An operator works a 690 V, 1600 A circuit breaker by hand through this part, with up to 300 N to switch and 450 N to reset; 2,000 are needed a year. It sits on a steel lever that turns from 15.5° below to 17.5° above straight ahead, and whose tang, measured from the lever's axis, runs from 68.3 to 94 mm, is 4 mm thick and narrows from 52.5 to 52 mm. The cover's window, 62 mm wide and 60 mm high, is centred on the axis; its upper and lower inner edges lie 73 mm from the axis, in a pocket of that radius and 74 mm wide, and the window must stay closed to fingers in every position, with nothing further than 132 mm from the axis.

The part must pass on 450 N, insulate the hand and keep the window shut. I injection-mould it in flame-retardant, glass-filled polyamide, which is stiff and puts no metal under the hand.

**Shroud.** It is curved to a 72 mm radius, 1 mm inside the pocket, so it covers the window as it turns. It is 97 mm long. At full upward swing it overlaps the window's edge by only about 0.2 mm; 2 mm less length would open a gap of about 1 mm. Its 68 mm width overlaps the window by about 2.5 mm a side, so the cover holds the handle on.

**Socket.** In width it is tapered like the tang and 0.1 mm narrower, so it grips when pressed on. It pinches the tang's thickness over the last 5 mm; a 450 N push at the tip presses there with 450 × 36.5/23/(52 × 5) ≈ 2.7 MPa, which is low for this plastic.

**Grip.** It ends 105 mm from the axis and is cored beyond the tang, which avoids a thick tip.

The part in CadQuery (millimetres):

```python
"""Handle."""

import math
import cadquery as cq

DRAFT = 0.6
WINDOW_W = 62
SHROUD_R = 72
SHROUD_T = 3.5
SHROUD_W = 68
SHROUD_L = 97
PADDLE_W, PADDLE_T, PADDLE_R = 58, 12.5, 105
THIN = 4
TIGHT = 0.05
TANG_W = 52
TANG_R = 94


def handle_hollow():
    """The underside of the shroud, and the tapered socket that grips the lever's tang."""
    bottom = SHROUD_R - 5
    flare = 2 * (TANG_R - bottom) * math.tan(math.radians(DRAFT))
    socket = (
        cq.Workplane("XY", origin=(0, 0, bottom))
        .rect(TANG_W - 2 * TIGHT + flare, THIN - 2 * TIGHT + flare)
        .extrude(TANG_R - bottom, taper=DRAFT)
    )
    tip = (
        cq.Workplane("XY", origin=(0, 0, TANG_R))
        .rect(TANG_W - 2, THIN - 1.5)
        .extrude(PADDLE_R - 3.5 - TANG_R, taper=DRAFT)
    )
    return (
        cq.Workplane("YZ")
        .circle(SHROUD_R - SHROUD_T)
        .extrude(WINDOW_W, both=True)
        .union(socket)
        .union(tip)
    )


shroud_block = (
    cq.Workplane("XY", origin=(0, 0, 40))
    .rect(SHROUD_W, SHROUD_L)
    .extrude(SHROUD_R + 1 - 40, taper=DRAFT)
)

paddle = (
    cq.Workplane("XY", origin=(0, 0, SHROUD_R - 2))
    .rect(PADDLE_W + 1, PADDLE_T)
    .extrude(PADDLE_R - (SHROUD_R - 2), taper=2.5)
    .edges("not (<Z or >Z)")
    .fillet(4)
)

result = (
    cq.Workplane("YZ")
    .circle(SHROUD_R)
    .extrude(WINDOW_W, both=True)
    .intersect(shroud_block)
    .union(paddle)
    .edges(">Z")
    .fillet(2)
    # the foot of the paddle, where it meets the shroud
    .edges(cq.selectors.BoxSelector((-31, -8, SHROUD_R - 2), (31, 8, SHROUD_R + 1)))
    .fillet(1)
    .cut(handle_hollow())
)
```
